Design the pin that ties a stiff coil spring to the sliding plunger below it, in the mount of a mower's floating shell. Take the plunger's top face as zero.

The spring stands on that face: 14.4 outside, 2.2 wire, bore 10. The plunger is acetal. Its hole is 7.0 wide at the mouth and 9.3 deep, then goes on at about 6.2. At 19 below zero lies the top of a 6 × 3 magnet, pressed in, which a sensor underneath reads. The magnet must not be able to climb out, and the pin must not press on it.

Someone lifting the mower by its shell pulls with 40 N on the spring. A bump may push with 30 N sideways, 41 above zero. Nothing here can be reached once the mount is closed, and damp gets in. We need 40,000 a year.

Nobody can tighten the pin later, so it has to grip at both ends for good, and both gripping lengths are knurled. It is cold headed from stainless 304, which resists the damp and is only weakly magnetic, so it disturbs the sensor's field little.

The head is a spigot 10.08 across and 5 high, over which the spring's end is forced. The 7 mm shank goes into the plunger, with a tapered lead to start it straight. The bump bends it at the plunger's face by 30 × 41 = 1,230 N mm, or 1,230 / 33.7 = 37 MPa, which is little for this steel.

Below the shank a 5 mm tail runs on to 18.5 under the face. That leaves 0.5 to the magnet, so it shuts the magnet in without touching it, and no separate retainer is needed.

The part in build123d (millimetres):

```python
"""Plunger stud, spigot up. Z counts from the mount's seat on the chassis, so the plunger's top face, the brief's zero, lies at Z = 9."""

import math
from build123d import *

def set_out(points, z=0, grow=0):
    """The corners of an outline that is set out by grow: tip, radius, the way there and on, the way out, and the angle turned."""
    points = [(*p, 0)[:3] for p in points]
    if sum(a[0] * b[1] - a[1] * b[0] for a, b in zip(points, points[1:] + points[:1])) < 0:
        points.reverse()
    for a, b, c in zip(points[-1:] + points, points, points[1:] + points[:1]):
        come, go = Vector(b[0] - a[0], b[1] - a[1]).normalized(), Vector(c[0] - b[0], c[1] - b[1]).normalized()
        turn = math.atan2(come.cross(go).Z, come.dot(go))
        out = Vector(come.Y + go.Y, -come.X - go.X).normalized()
        yield Vector(b[0], b[1], z) + out * (grow / math.cos(turn / 2)), max(b[2] + math.copysign(1, turn) * grow, 0.3) if b[2] else 0, come, go, out, turn


def outline(points, z=0, grow=0):
    """A closed outline through (x, y) or (x, y, corner radius), set out by grow."""
    corners = []
    for tip, r, come, go, out, turn in set_out(points, z, grow):
        run = r * abs(math.tan(turn / 2))
        corners.append((tip - come * run, tip - out * math.copysign(r / math.cos(turn / 2) - r, turn), tip + go * run) if r else (tip,))
    edges = []
    for here, there in zip(corners, corners[1:] + corners[:1]):
        if len(here) > 1:
            edges.append(Edge.make_three_point_arc(*here))
        if (there[0] - here[-1]).length > 1e-5:
            edges.append(Edge.make_line(here[-1], there[0]))
    return Wire(edges)


def turned(profile, x=0, y=0):
    """A body of revolution about Z from (radius, height) or (radius, height, corner radius)."""
    return Pos(x, y) * Solid.revolve(Plane.XZ * Face(outline(profile)), 360, Axis.Z)


MAGNET_THICK = 3
WELL_DEPTH = 15
COIL_D, COIL_WIRE, COIL_Z, GRIP = 14.4, 2.2, 9, 5  # each end of the spring is forced over a stud's knurled spigot
COIL_BORE = COIL_D - 2 * COIL_WIRE
SPIGOT_D = COIL_BORE + 0.08  # the knurls stand 0.3 over what grips them; they are drawn plain
PIN_D, PIN_LENGTH, PIN_TAIL = 7, 8, 5  # the knurled shank of the lower stud; in a plunger its tail shuts the magnet in
LIFT_MAGNET_Z = 2 - WELL_DEPTH  # shut in over the plunger's floor, it gives its sensor 36 mT of 44 at rest, and 22 where the lift trips, 1.5 up
TAIL_ROOM = 0.5


def lower_stud(tail):
    """A spring's lower stud, as (radius, height): tail or point, shank and spigot."""
    shank, top, tip = COIL_Z - PIN_LENGTH, COIL_Z + GRIP, LIFT_MAGNET_Z + MAGNET_THICK + TAIL_ROOM
    end = [(0, tip), (PIN_TAIL / 2, tip), (PIN_TAIL / 2, shank - 1)] if tail else [(0, shank), (PIN_D / 2 - 0.5, shank)]
    return [*end, (PIN_D / 2, shank + 1), (PIN_D / 2, COIL_Z), (SPIGOT_D / 2, COIL_Z), (SPIGOT_D / 2, top - 0.5), (SPIGOT_D / 2 - 0.5, top), (0, top)]


profile = lower_stud(True)

with BuildPart() as part:
    add(turned(profile))

result = part.part
```
